A floor-standing laboratory machine rolls on four swivel castors, one in each corner of a 2 mm steel cabinet floor. This part stiffens the floor round one castor stem. Take the stem's axis as datum: it is M10, passes an 11 mm hole in the floor and stands 20 mm above the floor's underside, and its lock nut is 11.4 mm high. Toward the two outer walls the floor is flat for 17 mm before its bends begin; inward there are 60 mm free. Full, the machine weighs 113 kg and can rock on two castors, so one takes 555 N, with its wheel 12 mm off the stem's axis. The floor gets wet now and then. The shop needs 800 a year, to fit all four corners.

The wheel's offset puts 555 N x 12 mm = 6.7 N m into the floor at the stem, on top of the weight. A 2 mm sheet alone flexes there and lets the castor lean.

I add a 3 mm plate of DC01, the same kind of steel as the floor, so it welds on and is coated with the cabinet. Even lying loose, the two sheets are (8 + 27) / 8 = 4.4 times as stiff as the floor. Floor, plate and nut take 2 + 3 + 11.4 = 16.4 mm of the 20 mm stem.

The plate is 68 mm square. Its 11 mm hole sits 17 mm from two edges, which is as far as the floor stays flat, and the other 51 mm spread the load inward. The shape is symmetrical about its diagonal, so one laser-cut part serves every corner by quarter turns. The corners are rounded to 5 mm.

The part in CadQuery (millimetres):

```python
"""Castor plate."""

import cadquery as cq

PLATE = 3.0
CLEAR = {3: 3.4, 4: 4.5, 5: 5.5, 6: 6.6, 10: 11.0}  # clearance holes, ISO 273
CASTOR_PLATE = 68
CASTOR_INSET = 17

plate = (
    cq.Workplane("XY")
    .center(CASTOR_PLATE / 2 - CASTOR_INSET, CASTOR_PLATE / 2 - CASTOR_INSET)
    .rect(CASTOR_PLATE, CASTOR_PLATE)
    .extrude(PLATE)
    .edges("|Z")
    .fillet(5)
    .faces(">Z")
    .workplane(origin=(0, 0, 0))
    .hole(CLEAR[10])
)

result = plate
```
